A robot car's gearbox, 18.8 mm wide, needs 10,000 output shafts a year that carry the wheel on one side and a speed disc on the other, both with bores of 5.4 mm and flats 3.7 apart, 9 mm clear of the case. From the gearbox's middle plane, the wheel-side bearing has a 5.6 mm bore from 8.1 to 9.9; on the other side the bearing runs from 1.1 to 9.4, and an idler gear turns on the shaft from 3.9 on the wheel side to 1 beyond the middle. The bores of idler and far bearing follow one cone, 0.5° a side, from 5.83 mm at the idler's wheel-side end to 5.6 mm at 9.4. The shaft is driven 3:1 by a 12-tooth pinion of module 0.5, its profile shifted by +0.3, 12 mm away, between 8 and 3.7 on the wheel side, where a larger gear begins that reaches within 4.7 mm of the shaft's axis; stall torque is 0.078 N m, and the wheel presses with up to 13 N at 28.2 mm.

Torque enters by a gear and leaves by flats, so I mould both as one piece in acetal, which runs well in greased plastic bores and needs no joint.

The ratio gives 36 teeth. Their face runs from 8 to 4.4 mm, which leaves 0.7 to the larger gear beside it. At stall the teeth carry 0.078 / 0.009 = 8.7 N, or about 19 MPa at the root with a form factor of 0.25.

The flats are 8 mm long at each end. The wheel acts 17.8 mm from their root, so 13 × 17.8 = 231 N mm bends a section of about 10 mm³: some 23 MPa. Acetal yields near 65, but under a loaded car stored for months the shaft may creep.

A 1.9 mm core from each end evens out the thick middle. The idler's seat has 0.5° of draft, and four slides form the flats with none, so a wheel grips along their whole length. A 7.4 mm collar keeps the idler off the gear.

The model, in CadQuery:

```python
"""Output shaft. The double-ended shaft and the output gear, moulded as one. Z = 0 is the gearbox's middle plane; the wheel is on -Z."""

import math
import cadquery as cq

BOX_W = 18.8
SHAFT_D, SHAFT_FLATS, SHAFT_OUT, FLAT_L, SHAFT_CORE = 5.4, 3.7, 9, 8, 1.9  # TT gear motor shaft
JOURNAL_D, IDLER_SEAT = 5.5, 5.8
END_PLAY = 0.1  # at each of the three thrust faces on an axis
DRAFT = 1
MODULE, PRESSURE, BACKLASH, TOOTH_ROOT_R = 0.5, 20, 0.06, 0.17
Z_LARGE = 36
SHIFT = 0.3
FLOOR_Z = -8  # where the output gear and the pinion that drives it begin
OUTPUT_TOP = -4.4
IDLER_FROM = -3.9
SHAFT_HALF = BOX_W / 2 + SHAFT_OUT


def polar(r, degrees):
    return r * math.cos(math.radians(degrees)), r * math.sin(math.radians(degrees))


def lean(height, degrees=DRAFT):
    return height * math.tan(math.radians(degrees))


def cone(d, z0, z1, degrees=DRAFT / 2):
    """A boss or cored hole: d across at z0, narrowing toward z1."""
    height = abs(z1 - z0)
    return cq.Workplane(
        obj=cq.Solid.makeCone(d / 2, d / 2 - lean(height, degrees), height, cq.Vector(0, 0, z0), cq.Vector(0, 0, z1 - z0))
    )


def two_flats(d, across, z, length):
    x = across / 2
    y = math.sqrt((d / 2) ** 2 - x**2)
    return (
        cq.Workplane("XY", origin=(0, 0, z))
        .moveTo(x, -y)
        .lineTo(x, y)
        .threePointArc((0, d / 2), (-x, y))
        .lineTo(-x, -y)
        .threePointArc((0, -d / 2), (x, -y))
        .close()
        .extrude(length)
    )


def spur(teeth, z, width, shift=0.0):
    """An involute gear with a tooth on +X; below the base circle the flanks are radial, and they end in a fillet."""
    alpha = math.radians(PRESSURE)
    pitch = MODULE * teeth / 2
    base, tip, root = pitch * math.cos(alpha), pitch + MODULE * (1 + shift), pitch - MODULE * (1.25 - shift)
    middle = (base + tip) / 2

    def half(r):
        a = math.acos(min(base / r, 1))
        return math.degrees((math.pi / 2 + 2 * shift * math.tan(alpha)) / teeth - BACKLASH / 2 / pitch + math.tan(alpha) - alpha - math.tan(a) + a)

    outline = cq.Workplane("XY", origin=(0, 0, z)).moveTo(*polar(root, -half(base)))
    for k in range(teeth):
        at = 360 * k / teeth
        if k:
            outline = outline.lineTo(*polar(root, at - half(base)))
        outline = (
            outline.lineTo(*polar(base, at - half(base)))
            .threePointArc(polar(middle, at - half(middle)), polar(tip, at - half(tip)))
            .lineTo(*polar(tip, at + half(tip)))
            .threePointArc(polar(middle, at + half(middle)), polar(base, at + half(base)))
            .lineTo(*polar(root, at + half(base)))
        )
    return (
        outline.close()
        .extrude(width)
        .edges("|Z")
        .filter(lambda e: math.hypot(e.Center().x, e.Center().y) < root + 0.01)
        .fillet(TOOTH_ROOT_R)
    )


flat_z = SHAFT_HALF - FLAT_L

shaft = (
    cq.Workplane("XY", origin=(0, 0, -flat_z))
    .circle(JOURNAL_D / 2)
    .extrude(FLOOR_Z + flat_z)
    .union(cone(IDLER_SEAT, FLOOR_Z, flat_z))
    .union(two_flats(SHAFT_D, SHAFT_FLATS, flat_z, FLAT_L))
    .union(two_flats(SHAFT_D, SHAFT_FLATS, -SHAFT_HALF, FLAT_L))
    .faces("<Z or >Z")
    .edges()
    .chamfer(0.3)
)
shaft = shaft.union(spur(Z_LARGE, FLOOR_Z, OUTPUT_TOP - FLOOR_Z, -SHIFT))
shaft = shaft.union(
    cq.Workplane("XY", origin=(0, 0, OUTPUT_TOP)).circle(SHAFT_D / 2 + 1).extrude(IDLER_FROM - END_PLAY - OUTPUT_TOP)
)
for s in (-1, 1):
    shaft = shaft.cut(cone(SHAFT_CORE, s * SHAFT_HALF, s * 0.6))

result = shaft
```
